- Carries a small swivel caster behind the squeegee bar of a floor scrubber. The caster sets the bar's height and so how far the rubber blades bend.
- Datums: the floor, and the outer face of the bar's rear wall.
- The arm is welded to the bar's stainless top plate, whose upper face is 56.8 mm above the floor.
- Behind the wall's face, blade, clamp band and screw heads stand out 6 mm.
- The caster has an upright M8 stem, threaded from 72 to 112 mm above the floor, with a 6.8 mm jam nut. Its wheel trails the stem by 18 mm, and sweeps a 44 mm radius round it.
- The height must be adjustable by at least 10 mm each way.
- Load: 130 N upward, when one caster carries the whole squeegee.
- Always wet with dirty detergent. Quantity: 600 a year.

The caster must stand clear of the blade's screws: 44 mm of sweep and 6 mm of screws make 50, so I put the stem 56 mm behind the wall.

The arm is a 30 mm wide strip of 4.76 mm stainless 304, laser-cut and bent into a step. It needs no coating and welds to the stainless plate. A 36 mm foot lies on the plate, the upright stands flush with the wall's face, and the upper leg reaches back over the caster.

That leg's underside is 88 mm above the floor. The stem has 16 mm of thread below it, and about 12 mm above it beyond the jam nut, so the bar can be set both ways. The hole is tapped M8: turning the stem sets the height and the nut holds it.

The wheel meets the floor up to 18 mm behind the stem, so the lever at the upright is 58 + 18 = 76 mm, and 130 N × 76 mm is 9.9 Nm. The strip's 113 mm³ section modulus makes that 87 MPa, about two fifths of yield.

CAD program (FreeCAD, mm):

```python
"""Support arm. Welded on the bar, whose rear wall is at y = 0. A caster's stem screws through it, and sets the bar's height and pitch."""

import math
import FreeCAD as App
import Part
from FreeCAD import Vector

MEDIUM = 4.76
BAR_Z = 52
CARRIER_Z = BAR_Z + MEDIUM
SUPPORT_OUT = 56
SUPPORT_ARM_Z = 88
SUPPORT_ARM_W = 30
SUPPORT_FOOT = 36


def rod(d, z0, z1, x=0.0, y=0.0):
    return Part.makeCylinder(d / 2, abs(z1 - z0), Vector(x, y, min(z0, z1)))


def bent_line(points, radii):
    """Straights and arcs along a polyline."""
    edges = []
    here = points[0]
    for before, corner, after, r in zip(points, points[1:], points[2:], radii):
        a, b = (corner - before).normalize(), (after - corner).normalize()
        half = a.getAngle(b) / 2
        leg = r * math.tan(half)
        start, end = corner - a * leg, corner + b * leg
        middle = corner + (b - a).normalize() * (r / math.cos(half) - r)
        edges += [Part.makeLine(here, start), Part.Arc(start, middle, end).toShape()]
        here = end
    return edges + [Part.makeLine(here, points[-1])]


def bent_section(x, t, r):
    """The section of the bent sheet of thickness t, in the plane at x; r is the inside radius."""
    under = [
        Vector(x, -SUPPORT_FOOT, CARRIER_Z),
        Vector(x, 0, CARRIER_Z),
        Vector(x, 0, SUPPORT_ARM_Z),
        Vector(x, SUPPORT_OUT + 14, SUPPORT_ARM_Z),
    ]
    over = [
        Vector(x, SUPPORT_OUT + 14, SUPPORT_ARM_Z + t),
        Vector(x, -t, SUPPORT_ARM_Z + t),
        Vector(x, -t, CARRIER_Z + t),
        Vector(x, -SUPPORT_FOOT, CARRIER_Z + t),
    ]
    # Each way along the sheet meets the outside of a bend first, then the inside of the other
    radii = [r + t, r]
    edges = bent_line(under, radii) + [Part.makeLine(under[-1], over[0])]
    edges += bent_line(over, radii) + [Part.makeLine(over[-1], under[0])]
    return Part.Face(Part.Wire(edges))


section = bent_section(-SUPPORT_ARM_W / 2, MEDIUM, 6)
arm = section.extrude(Vector(SUPPORT_ARM_W, 0, 0))
arm = arm.cut(rod(8, SUPPORT_ARM_Z, SUPPORT_ARM_Z + MEDIUM, 0, SUPPORT_OUT))

result = arm
Part.show(result)
```
